Design a guide that leads plug-in circuit boards into their sockets on a demonstration robot.

- Datum: top face of the backplane, z = 0; x from the robot's middle.
- Six sockets at x 81, 102, 133.5, 165, 186 and 207. Each is 9.4 wide in x, 59 long in y and 11 high. The slot takes a 1.6 mm board and has a lead-in of 0.8 mm on each side.
- Boards: 106 wide, with a tongue 53 wide and 10 long. Seated, their shoulders are at z 13.5.
- A leaning board's tip can arrive up to 5 mm off the slot's middle, faces included.
- M3 threaded standoffs lie under the backplane's holes at x 117.5 and 175.5, y 0.
- Free room: x 65 to 223, y ±50.
- Boards are pushed in by hand, indoors.
- 40 a year.

A tip 5 mm off must end within the socket's 0.8 mm lead-in. Each mouth is therefore 11.2 mm wide, or 5.6 mm to either side. It narrows over 6 mm of height to a throat of 2.4 mm with a land of 1 mm, which leaves a 1.6 mm board 0.4 mm on each side.

One printed PETG piece covers all six sockets, so the mouths keep their pitch. Its slab lies 0.4 mm above the sockets on two feet, through which the M3 screws pass. The feet are 11.2 mm wide, and the outer one has 0.2 mm to the socket on each side.

The slots go right through over 55 mm, for the tongue. Beyond that they stop at z 13, half a millimetre under the seated shoulders. The strips left there are only 1.6 mm thick, so rims 3 mm wide run down past the sockets' ends and stiffen them. Printed upside down, feet and rims rise from the slab.

CAD program (build123d, mm):

```python
"""Card funnel. Lies over six sockets and leads the tongue of a leaning card into its own; z = 0 is the backplane's top"""

from build123d import *

LENGTH = 520
SLOT_X = (81, 102, 133.5, 165, 186, 207)
M3_CLEAR = 3.4
PROP_X = (0, 56, 117.5, 175.5)
TONGUE_W = 53
TONGUE_H = 10
SOCKET_W = 9.4
SOCKET_H = 11
SOCKET_DEPTH = 7.5
FUNNEL_X, FUNNEL_W, FUNNEL_H, FUNNEL_T, FUNNEL_MOUTH, FUNNEL_THROAT = (73, 215), 66, 18.4, 7, 11.2, 2.4
FUNNEL_LAND, FUNNEL_RIM, FUNNEL_FOOT, FUNNEL_PLAY = 1, (3, 4), 24, 0.2
UP = (Align.CENTER, Align.CENTER, Align.MIN)
DOWN = (Align.CENTER, Align.CENTER, Align.MAX)
SIDES = (1, -1)
PROPS = [(x, 0) for x in sorted({s * x for x in PROP_X for s in SIDES})]
FUNNEL_SCREWS = [(x, y) for x, y in PROPS if abs(x) > FUNNEL_X[0]]

under, shoulder = FUNNEL_H - FUNNEL_T, TONGUE_H + SOCKET_H - SOCKET_DEPTH - 0.5
feet = [(x, y) for x, y in FUNNEL_SCREWS if x > 0]
flank = [(FUNNEL_THROAT / 2, 0), (FUNNEL_THROAT / 2, FUNNEL_LAND), (FUNNEL_MOUTH / 2, FUNNEL_T)]
with BuildPart() as funnel:
    with BuildSketch(Plane.XY.offset(FUNNEL_H)):
        with Locations((sum(FUNNEL_X) / 2, 0)):
            RectangleRounded(FUNNEL_X[1] - FUNNEL_X[0], FUNNEL_W, 3)
    extrude(amount=-FUNNEL_T - FUNNEL_RIM[1])
    with Locations((sum(FUNNEL_X) / 2, 0, under)):  # the rims that are left stand beside the sockets' ends
        Box(sum(FUNNEL_X), FUNNEL_W - 2 * FUNNEL_RIM[0], FUNNEL_RIM[1], align=DOWN, mode=Mode.SUBTRACT)
    with Locations(feet):  # the outer foot fits between two sockets
        Box(SLOT_X[4] - SLOT_X[3] - SOCKET_W - 2 * FUNNEL_PLAY, FUNNEL_FOOT, under, align=UP)
    chamfer(funnel.edges().group_by(Axis.Z)[0].filter_by(Axis.Y), 0.8)
    for half, floor in ((TONGUE_W / 2 + 1, under), (FUNNEL_W / 2, shoulder)):  # through for the tongue, shallower under the card's shoulders
        with BuildSketch(Plane.XZ):
            with Locations([(x, under) for x in SLOT_X]):
                Polygon(*flank, *[(-x, z) for x, z in reversed(flank)], align=None)
            with Locations((0, floor)):
                Rectangle(LENGTH, FUNNEL_H, align=(Align.CENTER, Align.MIN), mode=Mode.INTERSECT)
        extrude(amount=half, both=True, mode=Mode.SUBTRACT)
    with Locations(feet):
        Hole(M3_CLEAR / 2)

result = funnel.part
```
